A tool carriage hangs on the side of an arm, while its cable carrier loops above the arm's roof. This part reaches from the carriage to the carrier's moving end.

Datum: carriage plate's inner face, roof top; (inward, up).
- The carriage plate ends at 335 up.
- The carrier's lower run lies on the roof, 104 to 229 inward, 60 high. The moving end's pad, 125 × 60 mm, is centred 166 inward with its underside at 676. A second carrier starts 265 inward.
- Rear face: junction box, M6 at (51, 293) and (51, 517).
- Front face: a 10 mm bar for another carrier, 98 to 108 inward, 500 to 560 up.
- Three cables, up to 16 mm, pass through near (64, 230).
- The pad sees 200 N along the travel.
- 60 a year.

Everything this part holds lies in one plane across the arm, so it is a single 10 mm S235 plate, laser-cut and welded to the carriage by its edge.

It starts 155 mm above the roof, which leaves 95 mm over the carrier's lower run. The weld runs from there to the carriage plate's top, 180 mm long. The plate then leans inward and rises to 676 mm under the pad. Its inner edge ends 221 mm from the carriage, 44 mm short of the second carrier. The outer part goes up to 575 mm, so the bar for the other carrier has full backing.

The 200 N acts across the thin plate. At the weld it gives 200 × 166 / 3,000 = 11 MPa in bending and about 14 MPa in twist. Level with the carriage plate's top, 341 mm below the pad, it gives 200 × 341 / 3,000 = 23 MPa, so no rib is needed.

An 80 mm hole passes the cables with their plugs off, and two M6 threads hold the junction box.

The model, in build123d:

```python
"""Router tower. Reaches from the saddle over the arm to the Y chain, and holds the Z chain's fixed end.

Origin on the floor under the arm's middle line, level with the plate's front face; x points inward, y to the rear, z up.
The brief's datum lies at x = -214.5, z = 1655.
"""

from build123d import *

X = Vector(1, 0, 0)
Y = Vector(0, 1, 0)
CUT = Mode.SUBTRACT


def spaced(count, pitch, middle=0):
    """Places at an even pitch about a middle."""
    return [middle + (k - (count - 1) / 2) * pitch for k in range(count)]


def grid(xs, ys, zs):
    return [(x, y, z) for x in xs for y in ys for z in zs]


PLATE = 15
GRIND = 0.5  # what the grinder takes off a seat
GUIDE = {25: (23, 22, 6, 9, 48, 84, 40, 35, 35, 8), 30: (28, 26, 8, 12, 60, 100, 45, 40, 40, 10), 35: (34, 29, 8, 12, 70, 138, 55, 72, 50, 12)}
ARM_HALF = 150
ARM_Z = (1245, 1640)
ARM_TOP = ARM_Z[1] + PLATE
Y_STRIP_T = 20 - GRIND
JUNCTION = (200, 100, 200)
CONNECTOR = (126, 80, 70)
SADDLE_X = ARM_HALF + Y_STRIP_T + GUIDE[30][6]
SADDLES = {"Y1": (-1, (502, 1175), (750, 1040), (700, 1150), (1000, 700), -48), "Y2": (1, (545, 955), (600, 900), (550, 950), (750,), 113)}
TOWER_T = 10
TOWER_BOTTOM = 1810
SEAT = (60, 125, 10)  # a chain's end is screwed to one of these
CHAIN = {"X": (140, 70, 230, 1600, 1600), "Y": (125, 60, 343, 560, 510), "Z": (70, 76, 186, 360, 360)}
TOWER_CABLE_HOLE = (-150, 1885)
EAR_HOLES, JUNCTION_EARS = (spaced(2, box[0] + 24) for box in (CONNECTOR, JUNCTION))
SADDLE_BOX_AT = {"Y1": (-163, 2060), "Y2": (228, 2190)}
TOWER_TOP = ARM_TOP + 2 * CHAIN["Y"][2] - SEAT[2]


def rods(d, points, way, length, mode=Mode.ADD):
    """Round bodies that start at the points and run along way."""
    with Locations(*[Plane(p, z_dir=way) for p in points]):
        Cylinder(d / 2, length, align=(Align.CENTER, Align.CENTER, Align.MIN), mode=mode)


def holes(d, points, way, depth):
    rods(d, points, way, depth, CUT)


def outline(corners, radius=0):
    with BuildSketch() as face:
        Polygon(*corners, align=None)
        if radius:
            fillet(face.vertices(), radius)
    return face.sketch


def along(axis, sketch, limits, mode=Mode.ADD):
    """Extrudes a sketch between limits on an axis; it is drawn in (y, z), (x, z) or (x, y)."""
    plane = Plane.YZ if axis == X else Plane.XZ if axis == Y else Plane.XY
    extrude(Pos(axis * min(limits)) * (plane * sketch), amount=abs(limits[1] - limits[0]), dir=axis, mode=mode)


def saddle_box_holes(name):
    x, z = SADDLE_BOX_AT[name]
    return grid([x], [0], [z + ear for ear in JUNCTION_EARS])


x = SADDLES["Y1"][5]
with BuildPart() as tower:
    along(Y, outline([(-SADDLE_X, TOWER_BOTTOM), (-70, TOWER_BOTTOM), (x + 55, 2200), (x + 55, TOWER_TOP), (-105, TOWER_TOP), (-105, 2230), (-SADDLE_X, 2230)]), (0, TOWER_T))
    holes(80, [(TOWER_CABLE_HOLE[0], 0, TOWER_CABLE_HOLE[1])], Y, TOWER_T)
    holes(6, saddle_box_holes("Y1"), Y, TOWER_T)

result = tower.part
```
